- Holds a 30 g depth camera upright behind a window in a robot's shell.
- Datum: centre of the camera's back, y up.
- Camera: 60 x 17 mm seen from behind, with M3 threads 5 mm deep at (±22, 0). Its plug leaves from the middle of the back, 12 x 6 mm.
- Two plastic bosses with M3 inserts 4 mm long: tops 14 mm below the datum, 19 mm behind it, at x ±20. Their screws go in from above.
- A ledge crosses 18 mm above the datum.
- The view must not shift with driving vibration.
- Indoor use; 200 a year.

The camera's screws run level and the bosses' screws run upright, so the part is an angle with one bend. It is laser-cut from 2 mm 5052 and bent at a 2 mm radius. With an M3 x 6 screw, that thickness leaves 4 mm of thread, which suits both the camera's 5 mm holes and the 4 mm inserts.

The upright is 56 mm wide and rises 9 mm above the camera's centre, half the way to the ledge. A 16 x 9 mm window lets the plug through with at least 1.5 mm all round.

The foot runs 25 mm back, 6 mm past its screws. The bosses lie well behind the upright, so a key comes straight down on them. Both flanges keep the full width, which holds the camera's aim.

CAD program (build123d, mm):

```python
"""Camera bracket. The camera's back lies on z = 0; the foot turns away from it."""

from build123d import *

CLEAR = {2.5: 2.7, 3: 3.4, 4: 4.5}  # clearance holes
BEND_R = 2
CAMERA_SCREW_X = 22
BRACKET_W, BRACKET_T, BRACKET_TOP, BRACKET_DROP, BRACKET_FOOT, BRACKET_WINDOW = 56, 2, 9, 14, 25, (16, 9)
BRACKET_SCREW_X, BRACKET_SCREW_BACK = 20, 19
SIDES = (1, -1)


def bracket_upright():
    """The camera bracket's flat upright, about the camera's centre."""
    with BuildSketch() as upright:
        with Locations((0, BRACKET_TOP)):
            Rectangle(BRACKET_W, BRACKET_TOP + BRACKET_DROP - BRACKET_T - BEND_R, align=(Align.CENTER, Align.MAX))
        fillet(upright.vertices().group_by(Axis.Y)[-1], 4)
        RectangleRounded(*BRACKET_WINDOW, 2, mode=Mode.SUBTRACT)
        with GridLocations(2 * CAMERA_SCREW_X, 0, 2, 1):
            Circle(CLEAR[3] / 2, mode=Mode.SUBTRACT)
    return upright.sketch


outer = BEND_R + BRACKET_T
with BuildPart() as bracket:
    extrude(bracket_upright(), -BRACKET_T)
    with BuildSketch(Plane.YZ):
        with Locations((outer - BRACKET_DROP, -outer)):
            Circle(outer)
            Circle(BEND_R, mode=Mode.SUBTRACT)
            Rectangle(2 * outer, 2 * outer, align=(Align.MAX, Align.MIN), mode=Mode.INTERSECT)
        with Locations((-BRACKET_DROP, -outer)):
            Rectangle(BRACKET_T, BRACKET_FOOT - outer, align=(Align.MIN, Align.MAX))
    extrude(amount=BRACKET_W / 2, both=True)
    fillet(bracket.edges().filter_by(Axis.Y).group_by(Axis.Z)[0], 4)
    with Locations(*[Location((side * BRACKET_SCREW_X, -BRACKET_DROP, -BRACKET_SCREW_BACK), (90, 0, 0)) for side in SIDES]):
        Hole(CLEAR[3] / 2, BRACKET_T)

result = bracket.part
```
